Each heating zone of a vacuum furnace has two eight-sided graphite rings. This part joins the open end of one to the next, so that 770 A flows through both. Three per furnace, 36 a year.

Measured from the furnace's axis and the middle of the rings' side:
- The ring ends are 95 mm wide, 220 apart between centres, with outer faces 587 from the axis. Each stops 110 from the middle. An M12 graphite screw at 85 reaches 16 beyond the outer face.
- Two ceramic standoffs hold the link at 142, also 220 apart. Their shoulders face inward at 631, with spigots 16 across and 16 long. Caps 22 square clamp from the inside.
- The lining, inside radius 680, conducts and must not be touched.
- In one place a gas jet, 26 wide, blows inward along the middle line.
- Vacuum, nitrogen, heaters up to 1400 °C.

The link has to carry 770 A between two hot rings without becoming a heater itself. Graphite stands the heat and takes the same graphite screws. It is milled dry from plate, 315 long, which covers both rings from edge to edge.

Its section is an L. The thick leg, 60 × 44, reaches from the standoffs' shoulders down to the rings and has an M12 hole, 24 deep, for each screw. The thin tongue, 17 thick, goes on past the ring ends to the standoffs.  At 17, the tongue is 1 mm thicker than the spigots are long, so the caps grip graphite.

The whole section is 3388 mm², against 950 in a ring. At 11 µΩ·m, 220 mm of link has 0.7 mΩ and gives off 0.4 kW; the same length of ring gives 1.5.

The link starts 58 from the middle line, 45 clear of the jet. Its outer corner stays 29 from the lining.

The part in CadQuery (millimetres):

```python
"""Heater link. It puts the two rings of a zone in series.

z = 0 is the face on the standoffs' shoulders, 631 from the furnace's axis, and z points outward.
y counts from the middle of the rings' side, and x from midway between the rings.
"""

import cadquery as cq

RING_PITCH, RING_W, RING_T, RING_APOTHEM = 220, 95, 10, 577

TONGUE_T = 17
LINK_R = 631
LINK_EYE = 142
SHORT_EYE = 85

seat, half = RING_APOTHEM + RING_T - LINK_R, (RING_PITCH + RING_W) / 2

piece = (
    cq.Workplane("YZ")
    .polyline([(58, seat), (118, seat), (118, -TONGUE_T), (162, -TONGUE_T), (162, 0), (58, 0)])
    .close()
    .extrude(half, both=True)
)

short_holes = (
    cq.Workplane("XY", origin=(0, 0, seat))
    .pushPoints([(-RING_PITCH / 2, SHORT_EYE), (RING_PITCH / 2, SHORT_EYE)])
    .circle(12 / 2)
    .extrude(24)
)
link_holes = (
    cq.Workplane("XY", origin=(0, 0, -TONGUE_T))
    .pushPoints([(-RING_PITCH / 2, LINK_EYE), (RING_PITCH / 2, LINK_EYE)])
    .circle(16.5 / 2)
    .extrude(TONGUE_T)
)

result = piece.cut(short_holes).cut(link_holes)
```
